Two 6 mm leads run side by side on the flat face of a swinging wheel arm and must not touch the tyre, whose wall turns 13 mm from that face. From the wheel's axis they follow the line to the arm's pivot, 162 mm away, turn 60° upward at 97 mm, and leave the arm about 45 mm further on. Keep them flat on the arm from 79 mm to where they leave, in water and grit, on left and right arms alike; 160 guards a year.

There are 13 mm between arm and tyre, and the leads take 6. A 2 mm plate held 6 mm off the arm lies right over them and leaves 5 mm to the tyre.

The plate is a dogleg that follows the leads round their 60° turn. At 32 mm wide it covers the 12 mm pair and has room for the fixings on both sides. It is laser cut from 5052 and powder coated against the wet.

Four 4.2 mm holes take pressed standoffs, screwed from the arm's far face, so no screw head faces the tyre. Three of the holes have their centres 6 mm from the plate's edges, which an M3 standoff needs: a plate 30 mm wide would leave only 5, and a standoff pressed in there bulges the edge and grips less. Two of them sit 20 mm apart at the upper end, one on each side of the leads, and stop them from spreading where they leave the arm. The blank is flat, so the same cut serves left and right: the standoffs are simply pressed in from the other face.

CAD program (CadQuery, mm):

```python
"""Cable guard."""

import math
import cadquery as cq

ARM_LENGTH = 162
ARM_ANGLE = 30
LEAD_RISE = 56
GUARD_START = 78
GUARD_TOP = 14
GUARD_W = 32
GUARD_T = 2
CLINCH = {3: (4.2, 6.3, 1.5), 4: (5.4, 7.9, 2), 5: (6.4, 8.7, 2)}  # shank, body, height

YOKE = cq.Location((ARM_LENGTH, 0, 0), (0, 0, 1), -ARM_ANGLE)  # on the arm, at its pivot: x points away from the wheel, y up


def on_yoke(x, y):
    return (YOKE * cq.Location((x, y, 0))).toTuple()[0][:2]


LEAD_BEND = ARM_LENGTH - LEAD_RISE / math.cos(math.radians(ARM_ANGLE))
GUARD_HOLES = [(GUARD_START + 6, 10), (LEAD_BEND + 5, -6), *[on_yoke(s * 10 - LEAD_RISE, GUARD_TOP - 6) for s in (-1, 1)]]  # a pressed M3 standoff needs 6 to the edge


def make_cable_guard():
    """Holds the wheel's two leads flat on the arm, all the way past the tyre's wall."""
    end = on_yoke(-LEAD_RISE, GUARD_TOP)
    half = GUARD_W / 2
    bend_y = -LEAD_RISE * math.tan(math.radians(ARM_ANGLE))  # the bend's height on the yoke
    inner_x = LEAD_BEND - half * math.tan(math.radians((90 - ARM_ANGLE) / 2))
    return (
        cq.Workplane("XY")
        .moveTo(GUARD_START, -half)
        .lineTo(LEAD_BEND, -half)
        .tangentArcPoint(on_yoke(half - LEAD_RISE, bend_y), relative=False)
        .lineTo(*on_yoke(half - LEAD_RISE, GUARD_TOP))
        .lineTo(*on_yoke(-half - LEAD_RISE, GUARD_TOP))
        .lineTo(inner_x, half)
        .lineTo(GUARD_START, half)
        .close()
        .extrude(GUARD_T / 2, both=True)
        .edges("|Z")
        .filter(lambda e: e.Center().x < GUARD_START + 0.01 or e.Center().y > end[1] - half)
        .fillet(3)
        .faces(">Z")
        .workplane(origin=(0, 0, 0))
        .pushPoints(GUARD_HOLES)
        .hole(CLINCH[3][0])
    )


result = make_cable_guard()
```
